- Needed: 100,000 a year, two for each robot vacuum.
- Job: grip on smooth floors, thin rugs and 5 mm rug edges.
- Fits a plastic rim 16 mm wide, 51 mm across beside its middle and 50.8 at the edges. A central ridge stands 0.6 mm high, 1.2 wide at the top and 2.4 at its foot.
- Outside diameter when fitted: 60 mm, which sets the robot's speed.
- The tyre must stay on by itself and come off by hand for replacement.
- Load 9.3 N. Drive torque 0.15 N m steadily, 0.35 N m for moments, in both directions.
- The chassis stands 1.6 mm from the outer side face, and a cover 3 mm above the fitted tyre.
- It must not mark floors, and works among dust and hair at room temperature.

Grip and a fit without glue both call for soft rubber, so the tyre is pressed in natural rubber. It is moulded small and stretched on. The bore is 49.8 mm, 2.4 % under the rim, and an inner groove takes the ridge, so that side loads can't push the tyre off.

With a modulus near 2 MPa, the mean stretch of 2 % gives 0.02 x 2 x 4.6 x 16 = 2.9 N of hoop tension. That presses on the rim with 2π x 2.9 = 18 N in all. At a friction of 0.6 this holds 0.28 N m, and the wheel's load adds the rest of the peak.

The outside is moulded at 59 mm and grows to 60 on the rim. Each side has 24 notches, 1.5 mm deep and 2.8 wide, whose edges bite on a rug. The two rows are staggered by half a pitch and leave a 1.6 mm band in the middle, so the wheel rolls smoothly on hard floors.

The part in CadQuery (millimetres):

```python
"""Tyre. Moulded 2 % under the rim, and stretched on."""

import cadquery as cq

WHEEL_D, WHEEL_W, RIM_D = 59, 16, 51  # the tyre as moulded; it is 60 across on its rim
SIDES = (1, -1)


def rim_line(less=0):
    """The hub's rim in r and z, with the ridge that keeps the tyre on."""
    r, half = RIM_D / 2 - less, WHEEL_W / 2
    return [(r - 0.1, -half), (r, -1.2), (r + 0.6, -0.6), (r + 0.6, 0.6), (r, 1.2), (r - 0.1, half)]


r, half, lugs = WHEEL_D / 2, WHEEL_W / 2, 24
tyre = (
    cq.Workplane("XZ")
    .polyline([*rim_line(0.6), (r - 0.8, half), (r, half - 1.2), (r, 1.2 - half), (r - 0.8, -half)])
    .close()
    .revolve(360, (0, 0, 0), (0, 1, 0))
)
for s in SIDES:
    gaps = (
        cq.Workplane("XY", origin=(0, 0, s * 0.8))
        .polarArray(r - 0.25, 360 / lugs * (s + 1) / 4, 360, lugs)
        .rect(2.5, 2.8)
        .extrude(s * (half - 0.8))
    )
    tyre = tyre.cut(gaps)

result = tyre
```
